A small depth camera has to ride on a robot gripper and watch its fingertips. x runs forward from the gripper's rear face, z up from its axis.

What is there:
- gripper body: a cylinder of 60 mm diameter, from x = 0 to 59.3
- M2.5 threads in it at x = 3.2, 18° to each side of the top, and one on top at x = 54.5
- camera: 42 x 42 x 23 mm, 64 g with its plug, two M3 threads 20 mm apart across its back
- a part that does not roll with the gripper lies at x = -0.5; above it, at z = 37 to 40, another reaches x = 0, and at z = 75 to 80 a holder for leads swings as far as x = 5

What it must do:
- keep the fingertips (x = 150, z = 0) within 20° of the camera's axis, with a free view over the fingers, which are 28 mm high at x = 82
- hold the picture still while the gripper rolls at 315°/s; weight and swing together stay under 1 N

We build 200 a year.

To look over the fingers, the camera's back is centred 92 mm above the axis at x = 29 and tilted 25° down. From its front the tips lie about 14° below the camera's axis, and the line of sight passes x = 82 at about 56 mm, twice the fingers' height.

The load is tiny, so stillness sets the thickness. The blade is 32 mm wide and 5 mm thick. With 1 N at 60 mm it bends about 60³ / (3 x 1,700 x 333) = 0.13 mm; at half the thickness it would be eight times that.

Below, a foot is hollowed to the 60 mm cylinder and runs its full length, so the front screw sits far from the two rear ones and resists nodding. Two ribs, 3 mm thick and up to 10 mm high, stiffen it. The heads of the rear screws get flats.

The cranked shape on a round seat suits printing in PA12. It is printed on its side, so that the layers run along the blade.

The part in build123d (millimetres):

```python
"""Camera mount. A saddle on the gripper housing, and a cranked blade that holds the camera by its back."""

from collections import namedtuple
from build123d import *

CLEAR = {2: 2.2, 2.5: 2.9, 3: 3.4, 4: 4.5, 8: 9}  # clearance holes
Size = namedtuple("Size", "name length gears bore width depth head screw groove keys")
SMALL = Size("Small", 46, 6.2, 30, 5, 4.5, 33, 12, 4, (0,))  # the gripper's drive; only its length, 46, counts here
GAP = 0.5
CUP_D = 60
CUP_RIM = 5.5
FRONT_SPIGOT = 5.5
FRONT_FLANGE = 1.8
GRIP_MOTOR_X = CUP_RIM + GAP + SMALL.length
CUP_L = GRIP_MOTOR_X + FRONT_SPIGOT
RADIAL_X = GRIP_MOTOR_X + 2.5
TOP_ANGLE = 180
CAMERA_AT = (29, 92)
CAMERA_TILT = 25
CAMERA_SCREWS = 20
MOUNT_W, MOUNT_T, MOUNT_FOOT, MOUNT_X = 32, 5, 3.2, 6
MOUNT_SCREW_X, MOUNT_ANGLES, MOUNT_RIB_T, MOUNT_RIB_H = 3.2, (TOP_ANGLE - 18, TOP_ANGLE + 18), 3, 10
DOWN = (0, 0, -1)
AHEAD = (1, 0, 0)
STANDING, HANGING = (Align.CENTER, Align.CENTER, Align.MIN), (Align.CENTER, Align.CENTER, Align.MAX)


def across(y):
    """The plane of the side view (x, z) at y; its normal points to -y."""
    return Plane.XZ.offset(-y)


def on(plane, points):
    """Places on a plane, for holes that go in against its normal and for their screws."""
    return [plane.location * Pos(*point) for point in points]


def under(plane, points):
    """The same from the plane's other side."""
    return [place * Rot(180, 0, 0) for place in on(plane, points)]


def radial(angle, radius, z):
    return Rot(0, 0, angle) * Pos(radius, 0, z) * Rot(0, 90, 0)


def bored(places, d, depth):
    with Locations(places):
        Cylinder(d / 2, depth, align=HANGING, mode=Mode.SUBTRACT)


def span(x, y, radius=0, mode=Mode.ADD):
    """A rectangle in the current sketch, from x[0] to x[1] and from y[0] to y[1]."""
    with Locations((sum(x) / 2, sum(y) / 2)):
        if radius:
            RectangleRounded(abs(x[1] - x[0]), abs(y[1] - y[0]), radius, mode=mode)
        else:
            Rectangle(abs(x[1] - x[0]), abs(y[1] - y[0]), mode=mode)


TOOL = Plane((0, 0, 0), DOWN, AHEAD)


def mount_screws(radius):
    """The camera mount's screws into the gripper body: two behind its blade, and one at its toe."""
    return [*(radial(a, radius, MOUNT_SCREW_X) for a in MOUNT_ANGLES), radial(TOP_ANGLE, radius, RADIAL_X)]


CAMERA_BACK = Plane(Pos(CAMERA_AT[0], 0, CAMERA_AT[1]) * Rot(0, 90 + CAMERA_TILT, 0))  # z looks at the fingers, x points down
CAMERA_HOLES = [(0, -CAMERA_SCREWS / 2), (0, CAMERA_SCREWS / 2)]

def blade(down, behind):
    point = CAMERA_BACK.from_local_coords((down, 0, -behind))
    return point.X, point.Z

top, toe, root = CUP_D / 2 + MOUNT_FOOT, CUP_L + FRONT_FLANGE, MOUNT_X + MOUNT_T + 2
seats = [TOOL.location * place for place in mount_screws(top)]
with BuildPart() as part:
    with BuildSketch(Plane.XZ) as side:
        Polygon((0, top - 6), (toe, top - 6), (toe, top), (root, top), blade(26, 0), blade(0, 0), blade(0, MOUNT_T), blade(26, MOUNT_T), (MOUNT_X, top), (0, top), align=None)
        fillet(side.vertices().sort_by_distance((root, top, 0))[0], 4)
    extrude(amount=MOUNT_W / 2, both=True)
    with BuildSketch(across(MOUNT_W / 2), across(MOUNT_RIB_T - MOUNT_W / 2)):
        Polygon((root, top), (toe, top), (root, top + MOUNT_RIB_H), align=None)
    extrude(amount=MOUNT_RIB_T)
    with BuildSketch(CAMERA_BACK):
        span((-17, 15), (-MOUNT_W / 2, MOUNT_W / 2), 7)
    extrude(amount=-MOUNT_T)
    bored(under(TOOL, [(0, 0)]), CUP_D, toe)
    bored(on(CAMERA_BACK, CAMERA_HOLES), CLEAR[3], MOUNT_T)
    with Locations([place * Pos(MOUNT_SCREW_X - MOUNT_X / 2, 0, 0) for place in seats[:2]]):  # flats for the heads
        Box(MOUNT_X, MOUNT_W / 2, MOUNT_T, align=STANDING, mode=Mode.SUBTRACT)
    bored(seats, CLEAR[2.5], MOUNT_FOOT + 1)

result = part.part
```
